Design the first fret of a classical guitar. It sits in a rosewood fingerboard, flat across, in a sawn slot 0.58 mm wide and 2 mm deep that runs out at both edges. The board is 53.1 mm wide at this place. In a dry winter it can shrink by 0.2 mm a side, and the player's hand slides along the edge, so nothing may stand out then.

A finger presses nylon or metal-wound strings on to the fret thousands of times a day, and they must stop along one clear line. The nut is 36.5 mm away and holds the strings 1.4 mm above the board; an open string must pass over the fret without touching. A repairer has to be able to pull it out and fit another from common stock. 5,000 a year.

Refitting from common stock settles the section: standard fret wire, with a rounded crown 2 mm wide and 1.1 mm high. The top of the curve gives the string one line to stop on, and an open string leaving the nut at 1.4 mm passes above it.

Nickel silver resists wear from the wound strings and does not rust under the hand.

The tang is 0.6 mm thick for the 0.58 mm slot, so it presses in. That is only 0.01 mm a side; what holds the fret is the wire's studs, 0.9 mm across, which sink 0.16 mm into each wall. It is 1.5 mm deep, which leaves 0.5 mm below it, and the crown seats on the board before the tang touches the bottom.

At 52.5 mm long, the fret ends 0.3 mm inside each edge, more than the 0.2 mm the board can lose. The crown's ends are bevelled by 30°, so the hand meets a slope. The tang is left square, as it is inside the slot. Cutting, bevelling and tumbling are all the work it needs before it is pressed in. The frets are then levelled and crowned together on the board.

CAD program (FreeCAD, mm):

```python
"""Fret 1. The tang is cut square; the crown's ends are bevelled, and their corners rounded in the tumbler."""

from math import radians, tan

import FreeCAD as App
import Part
from FreeCAD import Vector

SCALE, FRETS = 650, 19
NUT_Y = SCALE / 2
NUT_W, JOINT_W = 52, 62
FRET_W, FRET_H, FRET_BEVEL, SPLIT_FRET_X = 2, 1.1, 30, 19.5
FRET_INSET = 0.3  # the ends stay inside the board's edge in a dry season
TANG_W, TANG_H = 0.6, 1.5  # stock fret wire; its studs, 0.9 across, sink 0.16 into each wall and are left off
FRET_Y = {n: SCALE * 2 ** (-n / 12) - NUT_Y for n in range(1, FRETS + 1)}


def board_half(y):
    return (JOINT_W + (NUT_W - JOINT_W) * y / NUT_Y) / 2


def fret_length(n):
    """The soundhole parts the last fret in two."""
    half = board_half(FRET_Y[n]) - FRET_INSET
    return round(half - SPLIT_FRET_X if n == FRETS else 2 * half, 1)


n = 1

end = fret_length(n) / 2
rise = 2 * FRET_H
run = rise * tan(radians(FRET_BEVEL))

outline = [(-end - run, -rise), (end + run, -rise), (end - run, rise), (-end + run, rise)]
points = [Vector(x, -FRET_W, z) for x, z in outline]
bevels = Part.Face(Part.makePolygon(points + points[:1])).extrude(Vector(0, 2 * FRET_W, 0))

right = Vector(-end, FRET_W / 2, 0)
left = Vector(-end, -FRET_W / 2, 0)
arc = Part.Arc(right, Vector(-end, 0, FRET_H), left).toShape()
profile = Part.Face(Part.Wire([arc, Part.makeLine(left, right)]))
crown = profile.extrude(Vector(2 * end, 0, 0)).common(bevels)

tang = Part.makeBox(2 * end, TANG_W, TANG_H, Vector(-end, -TANG_W / 2, -TANG_H))

result = crown.fuse(tang)
Part.show(result)
```
